A 50 g walking robot stands on this leg alone at every other step. Datum: floor, centre plane, crank axis; mm.

Two eccentrics, 5.4 across, throw 1.5, turn in step at heights 24.0 and 37.0. They start 6.55 out, are 0.7 wide and have an outer flange. The leg must stay upright. The frame is 6.4 out. Its tang ends 7.8 ahead of the axis. A 3.2 arbor crosses 10.4 behind it at height 30.5. The leg leaves the torso through an opening in its floor, 6.1 to 15.6 out and from 3.9 ahead of the axis to 11.1 behind; the floor's top is at height 18.5.

A tin foot, 12.6 × 36, sits on the leg, centred 13.7 out and 5.1 behind the eccentrics' centre. Its 3 wide toe and heel tabs fold 0.2 thick underneath. A tin cover, 11 wide, centred 3.6 behind, grips the leg at height 13.5 with 3 wide tabs.

Whatever crosses the centre plane meets its mirror image on the left leg, half a turn out of step; that leg's sole starts 6.8 beyond. 50,000 a year.

Sole, balance bars and upright strip come from one 0.6 mm DC01 blank, bent and nickel plated, so no joint can work loose.

An eye of 5.55 mm on the lower eccentric carries the leg. An open slot of the same width on the upper one keeps it upright without fixing the shaft spacing.

The weight acts near the centre plane, beyond the foot's inner edge. Two bars therefore reach 5.5 mm past that plane. They are 2 mm wide and move 3 mm from their mirror images, so they pass. One bar yields at about 200 × 0.12 / 12.3 = 2 N, against 0.36 N in standing. A third bar crosses higher, at the ankle.

The strip is 11 mm wide for the cover, and notched for its tabs. Above height 25 it narrows, which clears the arbor by 1.4 mm; at full width it would hit. The sole is 0.6 mm larger than the foot all round, with notches for toe and heel tabs.

The model, in build123d:

```python
"""Right leg."""

from functools import cache
from math import cos, pi, radians, sin
from build123d import *

TIN = 0.2
TAB_W, TAB_FOLD, TAB_R = 2, 1.3, 0.15
NOTCH_W = 0.6
ARBOR = (4.8, 30.5)
MODULE = 0.35
WHEEL_TEETH = 60
PINION_TEETH = 10
CRANK_SPREAD = 32  # the crankshafts lie so far above and below the way forward from the arbor
CRANK_REACH = MODULE * (WHEEL_TEETH + PINION_TEETH) / 2
CRANK_Y = ARBOR[0] - CRANK_REACH * cos(radians(CRANK_SPREAD))
CRANK_GAP = 2 * CRANK_REACH * sin(radians(CRANK_SPREAD))
LOWER, UPPER = (CRANK_Y, ARBOR[1] - CRANK_GAP / 2), (CRANK_Y, ARBOR[1] + CRANK_GAP / 2)
ECCENTRIC_D = 5.4
LEG_T, LEG_X, LEG_BEND_R = 0.6, 6.5, 0.4
LEG_Y, LEG_TOP, FORK_WALL, FORK_OVER, EYE_PLAY = (-1.9, 9.1), 20.3, 2.2, 2, 0.15
THIGH_Z = (25, 30)  # the strip keeps its width to just above the eye's centre, and narrows to the fork between these heights
ANKLE_Y, ANKLE_H = (-3.3, 17.5), 8.5
BAR_Y, BAR_W, BAR_REACH = (-4.9, 19.1), 2, 5.5
RUNG_Y, RUNG_Z = 13.1, 9.3
SOLE_WINDOW, SOLE_WINDOW_OUT, THIGH_WINDOW_D = (9, 30), 0.4, 4.2
FOOT_W = 12.6
FOOT_L = 36
FOOT_X = 13.7
FOOT_Y = 5.1
TOE_R = 4.6
HEEL_R = 4
SOLE_OUT = 0.6
COVER_TAB_Z = 13.5
COVER_TAB_W = 3


def tab(rim, way, inward, folded, reach=0.0, t=TIN, width=TAB_W, fold=TAB_FOLD, r=TAB_R):
    """A tab that leaves the outer edge of a rim along way, runs on for reach and is then folded toward inward."""
    with BuildPart() as part:
        with BuildSketch(Plane(rim, x_dir=way, z_dir=Vector(way).cross(Vector(inward)))):
            add(tab_section(folded, reach, t, fold, r))
        extrude(amount=width / 2, both=True)
    return part.part


@cache
def tab_section(folded, reach, t, fold, r):
    with BuildSketch() as section:
        if folded:
            Rectangle(reach + r + t + 1, r + t + fold, align=Align.MIN)
            fillet(section.vertices().group_by(Axis.X)[-1].sort_by(Axis.Y)[0], r + t)
            with BuildSketch(mode=Mode.SUBTRACT) as hollow:
                with Locations((-1, t)):
                    Rectangle(reach + r + 2, r + fold + 1, align=Align.MIN)
                fillet(hollow.vertices().group_by(Axis.X)[-1].sort_by(Axis.Y)[0], r)
            with Locations((1, 0)):
                Rectangle(2, 2 * (r + t + fold + 1), align=(Align.MAX, Align.CENTER), mode=Mode.SUBTRACT)
        else:
            with Locations((1, 0)):
                Rectangle(reach + pi / 2 * (r + t / 2) + fold, t, align=Align.MIN)
    return section.sketch.moved(Pos(-1, 0))


def foot_outline(inset):
    with BuildSketch() as outline:
        Rectangle(FOOT_W - 2 * inset, FOOT_L - 2 * inset)
        fillet(outline.vertices().group_by(Axis.Y)[0], TOE_R - inset)
        fillet(outline.vertices().group_by(Axis.Y)[-1], HEEL_R - inset)
    return outline.sketch


@cache
def make_left_leg():
    """Sole, balance bars and leg strip in one pressing. Y = 0 is under the lower eccentric."""
    bend, eye_d = LEG_BEND_R + LEG_T, ECCENTRIC_D + EYE_PLAY
    fork, top = eye_d / 2 + FORK_WALL, UPPER[1] + FORK_OVER
    with BuildPart() as leg:
        with BuildSketch(Plane.XY.offset(TIN)):
            with Locations((FOOT_X, FOOT_Y)):
                add(foot_outline(-SOLE_OUT))
                with GridLocations(0, FOOT_L + 2 - 2 * (TIN + 0.1), 1, 2):
                    Rectangle(COVER_TAB_W + 0.3, 2, mode=Mode.SUBTRACT)
            with Locations(*[((FOOT_X - 2 - BAR_REACH) / 2, y) for y in BAR_Y]):
                SlotOverall(FOOT_X - 2 + BAR_REACH, BAR_W)
            with Locations((FOOT_X + SOLE_WINDOW_OUT, FOOT_Y)):
                RectangleRounded(*SOLE_WINDOW, 3, mode=Mode.SUBTRACT)
            with Locations((LEG_X + bend, sum(ANKLE_Y) / 2)):
                Rectangle(2, ANKLE_Y[1] - ANKLE_Y[0] + 2 * NOTCH_W, align=(Align.MAX, Align.CENTER), mode=Mode.SUBTRACT)
        extrude(amount=LEG_T)
        add(tab((LEG_X + bend, sum(ANKLE_Y) / 2, TIN), (-1, 0, 0), (0, 0, 1), True, t=LEG_T, width=ANKLE_Y[1] - ANKLE_Y[0], fold=1, r=LEG_BEND_R))
        with BuildSketch(Plane.YZ.offset(LEG_X)) as strip:
            with Locations((ANKLE_Y[0], TIN + bend)):
                Rectangle(ANKLE_Y[1] - ANKLE_Y[0], ANKLE_H - TIN - bend, align=Align.MIN)
            fillet(strip.vertices().group_by(Axis.Y)[-1], 1)
            Polygon((LEG_Y[0], ANKLE_H), (LEG_Y[1], ANKLE_H), (LEG_Y[1], THIGH_Z[0]), (fork, THIGH_Z[1]), (fork, top), (-fork, top), (-fork, LEG_TOP), (LEG_Y[0], LEG_TOP), align=None)
            fillet(strip.vertices().group_by(Axis.Y)[-1], 0.6)
            fillet(strip.vertices().sort_by_distance((-fork, LEG_TOP))[0], 2)
            with Locations(*[(y, COVER_TAB_Z) for y in LEG_Y]):
                Rectangle(2 * (TIN + 0.1), COVER_TAB_W + 0.1, mode=Mode.SUBTRACT)
            # the eye carries the leg, the fork keeps it upright
            with Locations((0, LOWER[1])):
                Circle(eye_d / 2, mode=Mode.SUBTRACT)
            with Locations((0, UPPER[1] + eye_d / 2 - 0.5)):
                SlotOverall(2 * eye_d, eye_d, rotation=90, mode=Mode.SUBTRACT)
            with Locations((0, ARBOR[1])):
                Circle(THIGH_WINDOW_D / 2, mode=Mode.SUBTRACT)
        extrude(amount=LEG_T)
        add(tab((LEG_X + LEG_T, RUNG_Y, ANKLE_H), (0, 0, 1), (-1, 0, 0), True, RUNG_Z - LEG_BEND_R - ANKLE_H, LEG_T, BAR_W, 1, LEG_BEND_R))
        with BuildSketch(Plane.XY.offset(RUNG_Z)):
            with Locations(((LEG_X - LEG_BEND_R - BAR_REACH) / 2, RUNG_Y)):
                SlotOverall(LEG_X - LEG_BEND_R + BAR_REACH, BAR_W)
        extrude(amount=LEG_T)
    return leg.part


with BuildPart() as leg:
    add(make_left_leg())
    mirror(about=Plane.YZ, mode=Mode.REPLACE)

result = leg.part
```
